- Holds the beeper with which a pilot finds a lost drone in the grass; 3,000 a year.
- The beeper is a cylinder, 9 mm across and 5.5 mm high. Its sound hole is in the top face, which must stay free; its two leads come out of that face too.
- It stands on a flat 2 mm plate. Taking the beeper's axis as datum, the plate has two 1.8 mm holes at 7.1 mm on either side, on one line. Screws of 1.6 mm, 6 mm long, come through them from below.
- The beeper weighs 0.8 g; crashes shake it hard.
- Dust, 0 to 40 °C.

A ring round the beeper with a boss at each plate hole is all this needs. In polycarbonate the screws can form their own threads, which saves inserts in such a small moulding.

The bore is 9.2 mm at the foot and narrows slightly upward with its draft. The beeper goes in from below, and the gap of up to 0.1 mm takes a film of glue. The ring's wall is 1.1 mm.

At 4.5 mm high, the holder leaves the beeper's top 1 mm proud, with its sound hole free. Of each 6 mm screw, 4 mm gets past the plate, so the tip stays inside the boss.

The bosses are 3.8 mm wide with 1.4 mm pilot holes, which gives 1.2 mm of plastic round each. They run into the ring as one long shape.

The model, in CadQuery:

```python
"""Buzzer holder. A ring round the buzzer between two screw bosses."""

import math

import cadquery as cq

BUZZER_SPAN = 14.2
BUZZER_D = 9
HOLDER_WALL, HOLDER_H, HOLDER_BOSS, HOLDER_PILOT = 1.1, 4.5, 3.8, 1.4
GLUE = 0.1
DRAFT = 0.6

ring_r = BUZZER_D / 2 + GLUE + HOLDER_WALL
boss_r = HOLDER_BOSS / 2
boss_y = BUZZER_SPAN / 2
corner_y = math.sqrt(ring_r**2 - boss_r**2)  # where the boss sides meet the ring

holder = (
    cq.Workplane("XY")
    .moveTo(boss_r, corner_y)
    .lineTo(boss_r, boss_y)
    .threePointArc((0, boss_y + boss_r), (-boss_r, boss_y))
    .lineTo(-boss_r, corner_y)
    .threePointArc((-ring_r, 0), (-boss_r, -corner_y))
    .lineTo(-boss_r, -boss_y)
    .threePointArc((0, -boss_y - boss_r), (boss_r, -boss_y))
    .lineTo(boss_r, -corner_y)
    .threePointArc((ring_r, 0), (boss_r, corner_y))
    .close()
    .extrude(HOLDER_H, taper=DRAFT)
    .cut(
        cq.Workplane("XY")
        .circle(BUZZER_D / 2 + GLUE)
        .extrude(HOLDER_H, taper=DRAFT)
    )
    .rarray(1, BUZZER_SPAN, 1, 2)
    .circle(HOLDER_PILOT / 2)
    .cutThruAll()
)

result = holder
```
